- Upper timing gear of a Roots booster. With a partner of the same size on the lower shaft, designed to match, it keeps two rotors 90° apart.
- Shafts are 152.4 mm apart and turn opposite ways, 1:1, at 2,930 rpm.
- The rotors' flanks run only 0.28 mm apart and must never touch, so play between the gears must stay well below that.
- The lobes are timed with feelers after assembly, so the gear must lock at any angle, and let go for timing anew.
- Datum: a shoulder on the shaft. Beyond it lies a plain 35 mm seat, 40 mm long.
- Room: the cover's wall is at least 98 mm from the axis. An oil disc on the lower shaft turns 57 mm beyond the shoulder.
- Torque 18 N m, 45 N m at starting. Splash oil up to 90 °C.
- 400 a year.

The centre distance fixes the pitch diameter at 152.4 mm. Forty-eight teeth of module 3 give 144 mm as a spur gear, and a helix of 19.1° brings that to 152.4 mm. This one is left-handed.

- **Width:** 36 mm. Bevelled rims leave 32 mm at the tips. The overlap is still 32 × sin 19.1° / (π × 3) = 1.11 pitches, so the next tooth is always in mesh before one leaves.
- **Backlash:** 0.12 mm, less than half the flank gap.
- **Load:** 45 / 0.0762 = 590 N on the teeth at starting, which is light. Accuracy and wear matter more, so the teeth are hobbed, nitrided and ground. 31CrMoV9 is a steel made for nitriding.
- **Bore:** 35 mm for the first 16 mm centres the gear. Behind it a 60 mm seat, 20 mm deep, takes cone locking rings. They hold at any angle, where a keyway would fix the phase before the lobes could be measured.
- **Removal:** two M8 threads on 100 mm take a puller.

CAD program (CadQuery, mm):

```python
"""Driven gear."""

import math
import cadquery as cq

CENTRES = 152.4
HALF = CENTRES / 2
LEAD_IN = 1
PITCH = {4: 0.7, 5: 0.8, 6: 1, 8: 1.25, 10: 1.5, 12: 1.75, 16: 2}
GEAR_SEAT = 35
MODULE, TEETH, PRESSURE_ANGLE, BACKLASH, GEAR_W = 3, 48, 20, 0.12, 36
HELIX = math.degrees(math.acos(MODULE * TEETH / CENTRES))
GEAR_LEAD = math.pi * CENTRES / math.tan(math.radians(HELIX))
GEAR_SEAT_CORNER, RIM_BEVEL, GEAR_FACE_R = 0.8, 2, 71
PULLER_CIRCLE, PULLER_HOLES, PULLER_THREAD, PULLER_TAP = 100, 2, 8, 14
LOCK_OD = 60
LOCK_L = 20


def tan(angle):
    return math.tan(math.radians(angle))


def polar(radius, angle):
    return radius * math.cos(math.radians(angle)), radius * math.sin(math.radians(angle))


def turned(*corners):
    """A solid about z from corners (r, z)."""
    return cq.Workplane("XZ").polyline(corners).close().revolve(360, (0, 0), (0, 1))


def tapped(d, depth, pitch=None):
    """A blind tapped hole under z = 0, drilled three pitches deeper."""
    pitch = pitch or PITCH[d]
    core, floor = round(d - pitch, 1) / 2, depth + 3 * pitch
    return turned((0, 0), (d / 2, 0), (d / 2, -depth), (core, -depth), (core, -floor), (0, -floor - 0.6 * core))


def tooth_outline():
    """The involute teeth in the plane of rotation, with one tooth on +x."""
    angle = math.atan(tan(PRESSURE_ANGLE) / math.cos(math.radians(HELIX)))
    base, tip, root = HALF * math.cos(angle), HALF + MODULE, HALF - 1.25 * MODULE

    def half_tooth(r):
        here = math.acos(base / r)
        return math.degrees(math.pi / (2 * TEETH) - BACKLASH / (4 * HALF) + math.tan(angle) - angle - math.tan(here) + here)

    radii = [root + (tip - root) * k / 4 for k in range(5)]
    sketch = cq.Workplane("XY").moveTo(*polar(root, -half_tooth(root)))
    for k in range(TEETH):
        middle, step = 360 * k / TEETH, 360 / TEETH
        rising, falling = ([polar(r, middle + side * half_tooth(r)) for r in radii] for side in (-1, 1))
        sketch = (
            sketch.spline(rising[1:], includeCurrent=True)
            .threePointArc(polar(tip, middle), falling[-1])
            .spline(falling[-2::-1], includeCurrent=True)
            .threePointArc(polar(root, middle + step / 2), polar(root, middle + step - half_tooth(root)))
        )
    return sketch.close()


def timing_gear(hand):
    gear = tooth_outline().twistExtrude(GEAR_W, hand * 360 * GEAR_W / GEAR_LEAD)
    # the rim is bevelled from under the roots to the tips
    beyond = 2 * (HALF + MODULE) - GEAR_FACE_R
    for z, way in ((0, 1), (GEAR_W, -1)):
        gear = gear.cut(turned((GEAR_FACE_R, z), (GEAR_FACE_R, z - way), (beyond, z - way), (beyond, z + way * 2 * RIM_BEVEL)))
    # centring bore and seat of the locking rings
    step = GEAR_W - LOCK_L
    bore = (
        cq.Workplane("XZ")
        .lineTo(GEAR_SEAT / 2 + LEAD_IN / 2, 0)
        .lineTo(GEAR_SEAT / 2, LEAD_IN / 2)
        .lineTo(GEAR_SEAT / 2, step)
        .lineTo(LOCK_OD / 2 - GEAR_SEAT_CORNER, step)
        .tangentArcPoint((LOCK_OD / 2, step + GEAR_SEAT_CORNER), relative=False)
        .lineTo(LOCK_OD / 2, GEAR_W - LEAD_IN)
        .lineTo(LOCK_OD / 2 + LEAD_IN, GEAR_W)
        .lineTo(0, GEAR_W)
        .close()
        .revolve(360, (0, 0), (0, 1))
    )
    hole = tapped(PULLER_THREAD, PULLER_TAP).val()
    holes = (
        cq.Workplane("XY", origin=(0, 0, GEAR_W))
        .polarArray(PULLER_CIRCLE / 2, 0, 360, PULLER_HOLES)
        .eachpoint(lambda loc: hole.moved(loc))
    )
    gear = gear.cut(bore)
    for tool in holes.vals():
        gear = gear.cut(cq.Workplane(obj=tool))
    return gear


result = timing_gear(-1)
```
